While a 125 A breaker is latched, its cradle holds down the top of the contact toggle. Released, it swings up 15° and the contacts open.

- Datum: the middle of the breaker's back; X toward the line end, Y toward the user. Positions are for the latched state.
- It turns on a 3 mm pin at X = 17.5, Y = 45.
- It carries two 3 mm pins, which must sit tight: the toggle's upper pivot at X = -1, Y = 44.5, and a stop for the toggle at X = 5.5, Y = 38.7.
- The toggle pushes up with about 190 N, on a line 15 mm from the cradle's pivot.
- Catch: 1.5 mm sheet leaning 8°, with a window 4 mm wide. It holds the cradle down at X = -35.1, Y = 32.8.
- Reset: a 5 mm roller, its centre moving from X = -14, Y = 49 to X = -19.4, Y = 45.1, must press the tripped cradle back past the catch.
- Greased for life; 5,000 a year.

All forces lie in one plane, so the cradle is a flat plate, 2 mm thick, pierced and blanked from steel.

Its length works as a lever. The toggle's 190 N act 15 mm from the pivot and the catch 53 mm from it, so the catch holds only 190 x 15/53 = 54 N. A shorter tail would load the latch more and make it harder to trip.

The tip reaches 0.9 mm into the catch's 1.5 mm sheet. Over 0.9 x 2 mm that is 30 N/mm², but the face slides under load at every trip. I therefore case-harden the tail and grind the latch face.

The back of the tail is a straight ramp, set one roller radius, 2.5 mm, below the line that the roller's centre roughly follows as seen from the turning cradle. As the roller moves along it, the tail goes down past the catch.

The pivot hole is 3.1 mm and turns freely. The two pin seats are reamed to 2.98 mm so that they grip, and that end stays soft.

The model, in build123d:

```python
"""Main cradle. Carries the toggle's upper end. Its tip lies in the catch's window, and the reset roller runs on the ramp of its back."""

from math import acos, atan2, cos, degrees, dist, radians, sin
from build123d import *

MAIN_SPLIT = 24
CROSSBAR_AT = (-17, MAIN_SPLIT)
CROSSBAR_OPEN = 20
MECH_T, MECH_PIN, MECH_HOLE, MECH_PLATE = 1.5, 3, 3.1, 2  # sheet and pins of the mechanism
MECH_SEAT = 2.98  # reamed; it grips a solid pivot pin, ISO 2338 m6
SLEEVE_D = 5
CRANK_PIN = (7, 14)
TOGGLE_TOP, UPPER_LINK, LOWER_LINK, TOGGLE_LINK_W, TOGGLE_STOP_FROM = (-1, 44.5), 18, 13.6, 7.5, 7
LEVER_PIVOT = (-1.5, 26)
LEVER_RESET_PIN = (-12.5, 23)
MAIN_THROW = 14.5
MAIN_OFF = 13.5
MAIN_CRADLE_PIVOT, MAIN_CRADLE_BITE, MAIN_CRADLE_HEEL = (17.5, 45), 0.9, 8  # the heel spans so many degrees
MAIN_CRADLE_OUTLINE = [(-27.5, 26, 1.5), (-25, 32.3, 4), (-8, 32.3, 10), (9, 34.5, 4), (21.5, 42, 3), (21.5, 49, 4), (-5, 48.5, 3), (-5, 43.5, 2)]
CATCH_PIVOT = (-43, 12.5)
CATCH_LEAN = 8
CATCH_FACE = 11.5
CATCH_LINTEL = 19
CUT = Mode.SUBTRACT


def turned(point, angle, about=(0, 0)):
    x, y, a = point[0] - about[0], point[1] - about[1], radians(angle)
    return (about[0] + x * cos(a) - y * sin(a), about[1] + x * sin(a) + y * cos(a))


def plus(a, b):
    return (a[0] + b[0], a[1] + b[1])


def polar(start, length, angle):
    return plus(start, turned((length, 0), angle))


def bearing(a, b):
    return degrees(atan2(b[1] - a[1], b[0] - a[0]))


def beside(a, b, along, left):
    """The point so far along the line from a to b, and so far to its left."""
    return plus(a, turned((along, left), bearing(a, b)))


def apex(a, from_a, b, from_b):
    """The point at these distances from a and b, left of the line from a to b."""
    span = dist(a, b)
    return polar(a, from_a, bearing(a, b) + degrees(acos((from_a**2 + span**2 - from_b**2) / (2 * from_a * span))))


def on_lever(point, angle=-MAIN_THROW):
    return plus(LEVER_PIVOT, turned(point, angle))


def on_catch(x, y):
    return plus(CATCH_PIVOT, turned((x, y), CATCH_LEAN))


CRANK_PIN_OPEN = turned(CRANK_PIN, CROSSBAR_OPEN, CROSSBAR_AT)
KNEE = apex(CRANK_PIN, LOWER_LINK, TOGGLE_TOP, UPPER_LINK)
KNEE_TRIPPED = apex(CRANK_PIN_OPEN, LOWER_LINK, MAIN_CRADLE_PIVOT, dist(KNEE, MAIN_CRADLE_PIVOT))
MAIN_CRADLE_TRIP = bearing(KNEE, MAIN_CRADLE_PIVOT) - bearing(KNEE_TRIPPED, MAIN_CRADLE_PIVOT)
TOGGLE_STOP = beside(TOGGLE_TOP, KNEE, TOGGLE_STOP_FROM, (TOGGLE_LINK_W + MECH_PIN) / 2)
RESET_RAMP = turned(on_lever(LEVER_RESET_PIN, 0), MAIN_CRADLE_TRIP, MAIN_CRADLE_PIVOT), on_lever(LEVER_RESET_PIN, MAIN_OFF)


def outline(corners):
    """A closed outline with rounded corners."""
    points = [c[:2] for c in corners]
    if sum(a[0] * b[1] - a[1] * b[0] for a, b in zip(points, points[1:] + points[:1])) < 0:
        points.reverse()
    with BuildSketch() as shape:
        Polygon(*points, align=None)
        for x, y, radius in (c for c in corners if len(c) == 3):
            fillet(shape.vertices().sort_by_distance((x, y, 0))[0], radius)
    return shape.sketch


def discs(diameter, *centres):
    with BuildSketch() as shape:
        with Locations(*centres):
            Circle(diameter / 2)
    return shape.sketch


tip = on_catch(CATCH_FACE - MAIN_CRADLE_BITE, CATCH_LINTEL)
back = [(*beside(*RESET_RAMP, along, SLEEVE_D / 2), MECH_PLATE) for along in (-SLEEVE_D / 2, dist(*RESET_RAMP) + MECH_PIN)]
tail = [(*on_catch(CATCH_FACE + MECH_T, CATCH_LINTEL), 1), tip, (*turned(tip, MAIN_CRADLE_HEEL, MAIN_CRADLE_PIVOT), 1)]
with BuildPart() as cradle:
    with BuildSketch():
        add(outline(MAIN_CRADLE_OUTLINE + back + tail))
        for diameter, centre in ((MECH_HOLE, MAIN_CRADLE_PIVOT), (MECH_SEAT, TOGGLE_TOP), (MECH_SEAT, TOGGLE_STOP)):
            add(discs(diameter, centre), mode=CUT)
    extrude(amount=MECH_PLATE / 2, both=True)

result = cradle.part
```
